Each of the two columns that carry a router's bridge needs a foot plate, 24 a year in all.

The column's centre is the datum, with y to the rear. The column is a 300 mm square tube and is welded on. Two 12 mm gussets stand in front of it at x = ±118 mm and reach to y = -285 mm. The base below is a ground deck that ends at y = -350 and +160 mm. It has M20 threads right through its 19.5 mm, at x = ±175 mm and y = -305, -90 and 125 mm, and 16 mm pins at x = ±175 mm, y = 0. The bolts are M20 x 45.

The column brings 11 kN down and a forward tipping moment of 1.8 kN m. When the cross drive brakes hard, add 4.5 kN m sideways. The bridge is squared to the table before it is pinned.

The bridge's heads hang in front of the columns, so the plate has to reach further forward than back.

It is laser-cut from 25 mm S235 and measures 410 x 495 mm. It runs from y = -335 to +160 mm, flush with the deck's rear edge, and carries both gussets. After welding, 0.5 mm is ground off the underside, because welding pulls a plate hollow. At 24.5 mm, an M20 x 45 bolt fills the deck's 19.5 mm thread.

Six 23 mm holes leave 1.5 mm all round the bolts, so the bridge can be squared before the two pin holes are reamed to 16.02 mm. Sideways, the bolt rows are 350 mm apart: 4,500 / 0.35 / 3 = 4.3 kN on each bolt, which is little for M20.

A 100 mm hole in the middle vents the tube while it is welded.

The model, in OpenSCAD:

```openscad
// Column sole.

$fn = 96;

function grid(xs, ys) = [for (x = xs, y = ys) [x, y]];
function pair(half, middle = 0) = [middle - half, middle + half];

CLEARANCE_20 = 23;
SLIP_16 = 16.02;
FLANGE = 25;
GROUND_OFF = 0.5;
SOLE_T = FLANGE - GROUND_OFF;
COLUMN_PLATE = [410, 320];
COLUMN_TOE = 335;
SOLE_BOLTS = grid(pair(175), [-305, -90, 125]);
COLUMN_DOWELS = grid(pair(175), [0]);

front = COLUMN_TOE;
d = CLEARANCE_20;
bolts = SOLE_BOLTS;
dowel = SLIP_16;
corner_r = 5;

module outline() {
    offset(r = corner_r)
        offset(delta = -corner_r)
            translate([-COLUMN_PLATE[0] / 2, -front])
                square([COLUMN_PLATE[0], front + COLUMN_PLATE[1] / 2]);
}

module holes(d, spots = [[0, 0]]) {
    for (spot = spots)
        translate(spot)
            circle(d = d);
}

module plate() {
    linear_extrude(height = SOLE_T)
        difference() {
            outline();
            holes(d, bolts);
            holes(dowel, COLUMN_DOWELS);
            holes(100);  // vents the column
        }
}

plate();
```
